Behind a servo motor's last bearing, a hub must carry two encoder rings on a plain 5.98 mm shaft: a glass code disc, 26 mm outside, 16 mm bore and 1 mm thick, and a magnet ring with poles on its face, 14 mm outside, 7 mm bore and 1.5 mm thick. From the fixed plate in front, the shaft ends at 7.5 mm, and the rear faces of both rings belong at 9 mm, 1 mm from their sensor. The shaft stops at up to about 300,000 rad/s² in a crash, the hub's angle has to be adjustable at assembly and then stay put, and 2,000 are needed a year.

What matters is that both rings run true to the shaft, so bore, pilot and recess are turned in one chucking. Aluminium 6061-T6 is light, and unlike steel it does not short the magnet ring's poles round its rim.

The disc sits against a 20 mm shoulder on a 15.96 mm pilot, 1 mm high. The magnet ring lies in a 14 mm recess inside that pilot, 1.5 mm deep, so the two faces are level. The hub is 8 mm long overall and leaves 1 mm to the plate in front.

One M3 set screw bears on the plain shaft, so the hub can be turned to any angle before it is locked. That is enough, as it holds only the inertia of the hub and its rings: ½ × 8 g × (10 mm)² × 300,000 rad/s² = 0.12 N m, or 40 N at the shaft's surface. The screw hole lies in the solid part, clear of both rings.

CAD program (OpenSCAD, mm):

```openscad
// Encoder hub. Carries the disc on its pilot and the pole ring in its recess. Its set screw bears on a plain journal, so that it can be phased.
// z = 0 is the hub's front face, 1 mm behind the fixed plate, and Z points to the rear. Names that end in _AT are stations along the shaft, with the plate's face at 269.

$fn = 96;
eps = 0.01;

EDGE = 0.3;
SLIP = 0.02;  // play of the disc on its pilot, a side, taken off the pilot
TAIL_D = 6;
HUB_AT = 270;
HUB_D = 20;
HUB_L = 7;
DISC_BORE = 16;
DISC_T = 1;
POLE_RING_D = 14;
POLE_RING_T = 1.5;
HUB_SCREW_AT = HUB_AT + HUB_L / 2;
POLE_RING_AT = HUB_AT + HUB_L + DISC_T - POLE_RING_T;

function point(corner) = [corner[0] / 2, corner[1]];
function along(from, to, distance) = from + (to - from) / norm(to - from) * distance;

// The face that is revolved about Z, from [diameter, z] corners; a third number chamfers that corner.
module half_section(corners) {
    n = len(corners);
    polygon([
        for (i = [0 : n - 1])
            let (
                here = point(corners[i]),
                before = point(corners[(i + n - 1) % n]),
                after = point(corners[(i + 1) % n])
            )
            each len(corners[i]) > 2
                ? [for (p = [before, after]) along(here, p, corners[i][2])]
                : [here]
    ]);
}

pilot = DISC_BORE - 2 * SLIP;
top = HUB_L + DISC_T;
floor_z = POLE_RING_AT - HUB_AT;

difference() {
    rotate_extrude()
        half_section([
            [TAIL_D, 0, EDGE],
            [HUB_D, 0, EDGE],
            [HUB_D, HUB_L],
            [pilot, HUB_L],
            [pilot, top, EDGE],
            [POLE_RING_D, top, EDGE],
            [POLE_RING_D, floor_z],
            [TAIL_D, floor_z]
        ]);

    translate([0, 0, HUB_SCREW_AT - HUB_AT])
        rotate([0, 90, 0])
            cylinder(d = 3, h = HUB_D / 2 + eps);
}
```
